- A pivot pin for the nose of a lifting boom. One is the hinge of a jib, the other holds the foot of the cylinder that moves it.
- Both cross the same fork: outer faces 180 mm apart, each side 21 mm thick in all, bores 40 mm.
- On the hinge, two bushes turn, each 30 mm long, 1 mm from the fork's inner faces. On the other pin sits a cylinder eye 136 mm wide.
- Load: up to 200 kN square to the pin. The jib swings through 140°.
- The pin must not turn or creep out. Two M6 threads are ready in one outer face, 27.5 mm to each side of the bore.
- It must come out from one side for service.
- Rain and dust; 24 a year.

Shear is modest: 200,000 / (2 × 1252) = 80 MPa. Bending decides the steel. Each bush carries 100 kN about 26.5 mm from the middle of the fork's side, which gives 2.65 × 10⁶ / 6250 = 424 MPa. Structural steel would bend, so I take 42CrMo4, hardened and tempered.

That sum is for the hinge. In a plain eye the cylinder's pin would be worse off: if the eye bears evenly over its 136 mm, each half loads the pin 45.5 mm from the middle of the fork's side, which gives 4.55 × 10⁶ / 6250 = 728 MPa. This steel yields at 650 to 750 MPa in such sizes, so the pin could stay bent. I therefore ask the cylinder's designer for an eye bored 44 mm right through, with a bush 30 mm long pressed flush into each end and nothing touching the pin between them. With that eye the load sits where the hinge's does, and 424 MPa holds for both pins.

The shank is 39.92 mm, so it slides into a 40 mm bore by hand, and 180 mm long, flush with the far face. A 1 mm chamfer leads it in past the bushes.

A flange at one end, 70 mm across and 5 mm thick, has two 6.6 mm holes for the M6 screws. They stop the pin from turning, so the movement stays in the bushes, and from creeping out. With the screws removed, it draws out to that side.

It is turned in one piece, drilled and zinc-plated against rust.

CAD program (CadQuery, mm):

```python
"""Nose pin."""

import cadquery as cq

CLEAR = {3: 3.2, 4: 4.5, 6: 6.6, 8: 9, 10: 11, 12: 13.5, 16: 17.5, 20: 22, 24: 26}
JIB_PIN, PIN_PLAY = 40, 0.08
PIN_FLANGE, FLANGE_SCREW_OFFSET = 5, 7.5
INNER_SECTION = (260, 180)


def flange_screws(d):
    x = d / 2 + FLANGE_SCREW_OFFSET
    return [(-x, 0), (x, 0)]


def flanged_pin(d, span):
    return (
        cq.Workplane("XY")
        .circle((d - PIN_PLAY) / 2)
        .extrude(-span)
        .faces("<Z")
        .edges()
        .chamfer(1)
        .faces(">Z")
        .workplane(origin=(0, 0, 0))
        .circle(d / 2 + 2 * FLANGE_SCREW_OFFSET)
        .extrude(PIN_FLANGE)
        .faces(">Z")
        .edges()
        .chamfer(1)
        .faces(">Z")
        .workplane(origin=(0, 0, 0))
        .pushPoints(flange_screws(d))
        .hole(CLEAR[6])
    )


result = flanged_pin(JIB_PIN, INNER_SECTION[1])
```
